The robot's head nods between two uprights on a turning flange. This is the one without the servo.

It stands on the other upright's foot, 3 mm thick, which lies on the flange. Four M3 screws on 32 × 24 mm go through both feet into the flange. Cables rise through an 18 mm bore in the middle. The other upright's bend starts 22 mm from the centre on the far side.

The nod axis is 66 mm above this piece's seat. An M6 shoulder screw, put in from outside, must find its face 28 mm from the centre. The head's plate has a window whose edges lie 27 mm before and behind the axis, with its underside 30 mm below it. The head nods 15° each way, and this upright should stop it within 3° more. A 20 N sideways push may come through the screw. One per robot, 20 a year.

Width comes first, because it sets the stop. At 15° the window's edge is 27 cos 15° − 30 sin 15° = 18.3 mm from the axis plane, and at 17° it is 17 mm. An upright 34 mm wide therefore runs free by 1.3 mm and stops the head at 17°.

The piece is an angle in 3 mm mild steel, laser-cut, bent and zinc-plated. Steel takes the repeated knocks on its edges. A 20 N push at 66 mm gives 1.3 N m, or 26 MPa on 34 × 3 mm.

The foot reaches 21.5 mm past the centre and ends just before the other upright's bend, so the two feet lie flat together. Its 22 mm hole is wider than the 18 mm bore, so the cables meet no cut edge. The 6.1 mm pivot hole fits the M6 thread closely, and the upright ends 17 mm above it.

The part in build123d (millimetres):

```python
"""Pivot cheek."""

from build123d import *

TILT_Z = 727
CLEAR = {2: 2.4, 3: 3.4, 4: 4.5, 5: 5.5, 6: 6.6, 8: 9}
PIVOT_M = 6  # thread, major diameter
PLATE_T = 5
SHEET_T = 3
CHASSIS_Z = 25
FLOOR_Z = CHASSIS_Z + PLATE_T
BLOCK_H = 60
DECK_Z = FLOOR_Z + BLOCK_H
BATTERY = (151, 51, 94)
BATTERY_Z = DECK_Z + PLATE_T
PAD = (80, 24, 10)
COLUMN_Z = BATTERY_Z + BATTERY[2] + PAD[2] + SHEET_T
COLUMN_L = 320
COLUMN_TOP = COLUMN_Z + COLUMN_L
SHOULDER_TOP = COLUMN_TOP + PLATE_T
NECK_POST_L = 80
NECK_Z = SHOULDER_TOP + NECK_POST_L
PAN_BEARING = (25, 28.8, 37, 7)  # 6805
PAN_SPACER_L = 22
HOUSING_D = 64
PAN_STACK = 2 * PAN_BEARING[3] + PAN_SPACER_L
SHAFT_SHOULDER = (29, 8)
SHAFT_FLANGE = (HOUSING_D, 7)
SHAFT_TOP = NECK_Z + PAN_STACK + SHAFT_SHOULDER[1] + SHAFT_FLANGE[1]
YOKE_X = 28
YOKE_W = 34
YOKE_TOE = 21.5
YOKE_SCREWS = (32, 24)
YOKE_WAY_D = 22
CUT = Mode.SUBTRACT


def rod(d, z0, z1, mode=Mode.ADD):
    with Locations((0, 0, (z0 + z1) / 2)):
        return Cylinder(d / 2, abs(z1 - z0), mode=mode)


def folded(plane, t, *line):
    """The section of a sheet with square bends of inside radius t; the sheet lies to the left of the line."""
    line = [Vector(p) for p in line]
    left = [(b - a).normalized().rotate(Axis.Z, 90) * t for a, b in zip(line, line[1:])]
    other = [line[0] + left[0], *(p + a + b for p, a, b in zip(line[1:], left, left[1:])), line[-1] + left[-1]]
    with BuildSketch(plane) as section:
        Polygon(*line, *other[::-1], align=None)
        for p, q, a, b in zip(line[1:], other[1:], left, left[1:]):
            for corner, radius in zip((p, q) if a.cross(b).Z > 0 else (q, p), (2 * t, t)):
                fillet(section.vertices().sort_by_distance(corner)[0], radius)
    return section.sketch


ALONG_X = Plane((0, 0, 0), x_dir=(0, 0, 1), z_dir=(1, 0, 0)).location


def yoke_cheek(height):
    """An angle on the neck's flange; the feet of the two cheeks lie one on the other."""
    with BuildPart() as cheek:
        extrude(folded(Plane.XZ, SHEET_T, (-YOKE_TOE, 0), (YOKE_X, 0), (YOKE_X, height)), YOKE_W / 2, both=True)
        fillet(cheek.edges().filter_by(Axis.X).group_by(Axis.Z)[-1], 5)
        rod(YOKE_WAY_D, 0, SHEET_T, CUT)  # wider than the shaft's bore, so that the loom meets no cut edge
        with GridLocations(*YOKE_SCREWS, 2, 2):
            Hole(CLEAR[3] / 2)
    return cheek.part


axis_z = TILT_Z - SHAFT_TOP - SHEET_T
with BuildPart() as cheek:
    add(yoke_cheek(axis_z + YOKE_W / 2))
    with Locations(Pos(0, 0, axis_z) * ALONG_X):
        Hole(PIVOT_M / 2 + 0.05)

result = cheek.part
```
